In a hard landing, two stacked battery packs are thrown forward against an upright wall. Cushion their ends.

Each pack is 65 mm wide, 50 high and 1.1 kg. The lower one starts 1.5 mm above the tray, which is the datum for heights. The wall is 62 wide and 101.5 high. A pack's two leads, 6.3 mm thick, leave the end that faces the wall at half the pack's height, 19 and 27 mm from the middle. They are on the left for one pack and on the right for the other. The leads carry plugs, so they have to be laid in from the side. For each pair the wall has a notch at the leads' height, 10 high and open to the side, which ends 14 from the middle.

Allow for 20 g. There is 3 mm between wall and packs. Packs are changed at every flight, in dry weather. We need 150 a year.

At 20 g the packs push with 2.2 x 9.81 x 20 = 430 N. The cells' ends are soft, so the force should spread over as much area as the wall offers. The pad therefore covers the full 62 x 101.5 mm. Less its notches that is about 5,970 mm², and the pressure is 0.07 MPa.

It is 3 mm closed-cell EVA foam of about 50 kg/m³, which fills the gap, laser cut and glued to the wall. 0.07 MPa squeezes it by less than half; a soft upholstery foam would go flat.

The plugs would not pass a closed hole, so each pair of leads has a notch open to the side. The notches are 10 high and run 17 in from the edge, to 14 from the middle, past the inner lead at 19. One is centred 26.5 above the tray and the other 76.5, on opposite sides. Their mouths have 2 mm corners.

The part in CadQuery (millimetres):

```python
"""Stop pad, drawn lying flat: y is the height above the tray, and the face at z = 3 is glued to the wall."""

import cadquery as cq

CORNER_R = 2
PACK = (65, 165, 50)
PACK_LEADS = (19, 27)
PAD_T = 1.5
STOP_W = 62
STOP_PAD_T = 3
STOP_NOTCH = 10
STOP_H = PAD_T + 2 * PACK[2]


def stop_sketch():
    """What bears on the packs' ends. Each pack's leads are laid into a notch from the side."""
    return (
        cq.Sketch()
        .push([(0, STOP_H / 2)])
        .rect(STOP_W, STOP_H)
        .reset()
        .push([(side * STOP_W / 2, PAD_T + PACK[2] + side * PACK[2] / 2) for side in (-1, 1)])
        .slot(STOP_W - 2 * PACK_LEADS[0], STOP_NOTCH, mode="s")
        .reset()
        .vertices()
        .filter(lambda v: abs(v.X) > STOP_W / 2 - 0.1 and 0.1 < v.Y < STOP_H - 0.1)
        .fillet(CORNER_R)
        .reset()
    )


pad = cq.Workplane("XY").placeSketch(stop_sketch()).extrude(STOP_PAD_T)

result = pad
```
